The hand dial of a tunable capacitor sits in front of a panel, and its rotation has to reach a coupler behind that panel. With the dial's rear face as zero and forward as positive, the coupler's 6.35 mm bore ends at −3.7 mm, its M5 set screw is at −8.45 mm, and the driven shaft inside it ends at −13.7 mm; the dial hub has a 6.35 mm bore from 2.4 to 20 mm and an M3 set screw at 16.4 mm. At assembly the dial must be set to zero at whatever angle the drive has stopped, and afterwards 0.3 N·m on the knob must pass through in dry indoor air; 3,000 pieces a year.

The two ends have different duties. At the coupler the angle doesn't matter, but slip does, so that end has a flat, 8 mm long and 2.7 mm from the axis, for the set screw to bear on. At the dial the angle must be free, so that end stays round and the hub can be clamped in any position. Its screw then has to hold 300 / 3.16 = 95 N at the surface by its grip alone.

The shaft is 33 mm long. It starts 0.5 mm above the driven shaft and ends 0.2 mm inside the hub's top, which gives the hub 17.4 mm of support. The flat lies wholly within the coupler.

Free-cutting steel is cheap to turn and strong enough. Even at the flat, taking only the 5.86 mm circle that fits inside the section, the torque causes about 8 MPa. The diameter is ground to 6.31 mm, and 5 µm of zinc all round brings it to 6.32 mm, a running fit of 0.03 mm in both bores, and the ends are chamfered by 0.3 mm to enter them. Zinc plating with chromate keeps off rust.

CAD program (FreeCAD, mm):

```python
"""Extension shaft. z = 0 is its coupler end, 13.2 mm behind the dial's rear face; +z points forward, up to the dial."""

import FreeCAD as App
import Part
from FreeCAD import Vector

SHAFT_D, SHAFT_PLAY, SHAFT_FLAT = 6.35, 0.03, 2.7  # quarter-inch control shaft; axis to flat
EXTENSION_L = 33
FLAT_L = 8
EDGE = 0.3  # broken edges

shaft = Part.makeCylinder((SHAFT_D - SHAFT_PLAY) / 2, EXTENSION_L)
shaft = shaft.makeChamfer(EDGE, [e for e in shaft.Edges if isinstance(e.Curve, Part.Circle)])

# the upper end stays round, so that the dial can be zeroed
flat = Part.makeBox(SHAFT_D, SHAFT_D, FLAT_L, Vector(SHAFT_FLAT, -SHAFT_D / 2, 0))
shaft = shaft.cut(flat)

result = shaft
Part.show(result)
```
